- Closes the right side of a built-in grill's body and carries what is fixed there. 2,000 a year.
- Datum: x from its outer face inwards, y from the rim's front, z from the grill's underside.
- Masonry stands 5 mm outside the outer face. The rim's underside is at z = 252.8.
- Control panel: its end laps the outer face, with M4 screws from outside at y = 28, z = 37 and 225. Nobody can reach behind.
- Two hangers on the inside: pairs of 3 mm rivets 30 mm apart, centred on y = 139 and 407, z = 223.
- Regulator bracket inside: 3 mm rivets at y = 494, z = 42 and 100.
- Rear rail: carries M4 nuts at x = 12.5, z = 12 and 28; its back face is at y = 535.8.
- Drip-tray rail and cross panel are welded to the inner face.
- Before installation the 64 kg grill stands on two such panels: 315 N each.
- Outdoors, greasy, warm.

The panel is mostly a flat wall with holes, so it is 1.2 mm stainless 304, laser-cut and bent on a press brake. That needs no tooling of its own.

It is 521 mm deep and 252.8 mm high, up to the rim. Two edges are turned in by 20 mm. The bottom flange is the foot that spreads the 315 N while the grill stands on a floor. The rear flange lies against the rail's back face and has 4.5 mm clearance holes for its screws. A 3 mm notch separates the two bends at their corner.

The front edge stays flat, so the control panel's end can slide over it. The two holes there are 5.4 mm, for clinch nuts, because the screws can only be driven from outside. Rivet holes are 3.2 mm. There are six of them, four for the hangers and two for the regulator's bracket. A further pair under the rear hanger, at y = 407, z = 65, would be useless, as nothing is riveted there.

The model, in CadQuery:

```python
"""Right side panel.

x = 0 is the outer face and inwards is negative; y and z are as in the brief.
BODY_X and the x of RAIL_SCREWS are measured from the grill's middle.
"""

import cadquery as cq

T = 1.2
RELIEF = 3
CLEAR = 4.5
NUT_HOLE = 5.4
RIVET_HOLE = 3.2
SIDES = (1, -1)
RIM_Z = 254
BODY_X, BODY_FRONT, BODY_BACK = 382.5, 16, 537
HANGER_YS = (139, 407)
HANGER_Z = 223
RIVET_PITCH = 30
MOUNT_Y, MOUNT_Z, MOUNT_PITCH = 494, 71, 58  # rivets of the regulator's bracket
RAIL_SCREWS = [(370, z) for z in (12, 28)]
PANEL_SCREWS = [(28, 225), (28, 37)]


def pierce(plane, d, centres):
    """Cutters for holes through the sheet that lies at the plane."""
    return plane.pushPoints(centres).circle(d / 2).extrude(3, both=True)


# wall with the bottom flange
bottom_fold = (
    cq.Workplane("XZ", origin=(0, BODY_BACK - RELIEF, 0))
    .moveTo(-20, 0)
    .lineTo(-2 * T, 0)
    .tangentArcPoint((0, 2 * T), relative=False)
    .lineTo(0, RIM_Z - T)
    .lineTo(-T, RIM_Z - T)
    .lineTo(-T, 2 * T)
    .tangentArcPoint((-2 * T, T), relative=False)
    .lineTo(-20, T)
    .close()
    .extrude(BODY_BACK - RELIEF - BODY_FRONT)
)

# wall with the back flange
back_fold = (
    cq.Workplane("XY", origin=(0, 0, RELIEF))
    .moveTo(0, BODY_FRONT)
    .lineTo(0, BODY_BACK - 2 * T)
    .tangentArcPoint((-2 * T, BODY_BACK), relative=False)
    .lineTo(-20, BODY_BACK)
    .lineTo(-20, BODY_BACK - T)
    .lineTo(-2 * T, BODY_BACK - T)
    .tangentArcPoint((-T, BODY_BACK - 2 * T), relative=False)
    .lineTo(-T, BODY_FRONT)
    .close()
    .extrude(RIM_Z - T - RELIEF)
)

rivets = [(y + s * RIVET_PITCH / 2, HANGER_Z) for y in HANGER_YS for s in SIDES]
rivets += [(MOUNT_Y, MOUNT_Z + s * MOUNT_PITCH / 2) for s in SIDES]

wall = cq.Workplane("YZ")
back = cq.Workplane("XZ", origin=(0, BODY_BACK, 0))

result = (
    bottom_fold.union(back_fold)
    .cut(pierce(wall, RIVET_HOLE, rivets))
    .cut(pierce(wall, NUT_HOLE, PANEL_SCREWS))
    .cut(pierce(back, CLEAR, [(x - BODY_X, z) for x, z in RAIL_SCREWS]))
)
```
